Four posts hold each magazine table above a steel deck. A machine has two such tables, and we build 40 machines, so the yearly need is 320.

The deck's top is the datum. The table's underside must lie 150 mm above it, level within what four equal posts give. The deck is 15 mm thick with 6.6 mm holes, and M6 x 25 screws come up through it. The table is 12 mm thick; M6 x 16 screws come down into the post, with their heads sunk 7 mm.

The cells' weight rests on a separate lift. The posts carry only the table, its guides, and an operator who leans on it: allow 100 N sideways at the top, shared by four. The stack's guides pass close to the posts, so keep each within 23 mm of diameter.

All that matters here is equal length and square ends. Round bar gives both cheaply: 20 mm drawn 6061, sawn, then faced to 150 mm, chamfered 0.5 mm and tapped.

Each post's share of the side load is 25 N. Even as a free cantilever it sees 25 x 150 = 3750 N mm on a modulus of 785 mm³, or about 5 MPa. The diameter therefore serves the seat more than strength: it leaves a ring 6 mm wide round the screw's hole, which keeps the post upright when the screw is tight.

The lower screw enters by 25 - 15 = 10 mm, and the upper one by 16 - 5 = 11 mm. Threads 14 mm deep hold both with room to spare. The two ends are alike, so a post can't be fitted upside down.

The model, in FreeCAD:

```python
"""Magazine post."""

import FreeCAD as App
import Part
from FreeCAD import Vector

UP = Vector(0, 0, 1)
DOWN = Vector(0, 0, -1)
PITCH = {3: 0.5, 4: 0.7, 5: 0.8, 6: 1, 8: 1.25, 10: 1.5, 12: 1.75, 16: 2}
CORE = {3: 2.5, 4: 3.3, 5: 4.2, 6: 5, 8: 6.8, 10: 8.5}
RAIL_Z = 740
DECK_T = 15
DECK_Z = RAIL_Z + DECK_T
TABLE_Z = 917
TABLE_T = 12
TABLE_POST_L = TABLE_Z - TABLE_T - DECK_Z


def drill(shape, mouth, out, d, depth):
    """Hole from a face that looks along out."""
    return shape.cut(Part.makeCylinder(d / 2, depth, mouth, out * -1))


def tap(shape, mouth, out, m, depth):
    """Blind thread; the tap drill goes three pitches further."""
    shape = drill(shape, mouth, out, m, depth)
    return drill(shape, mouth, out, CORE[m], depth + 3 * PITCH[m])


d = 20
length = TABLE_POST_L
m = 6

post = Part.makeCylinder(d / 2, length)
post = post.makeChamfer(0.5, [e for e in post.Edges if isinstance(e.Curve, Part.Circle)])
post = tap(post, Vector(0, 0, length), UP, m, 14)
post = tap(post, Vector(0, 0, 0), DOWN, m, 14)

result = post
Part.show(result)
```
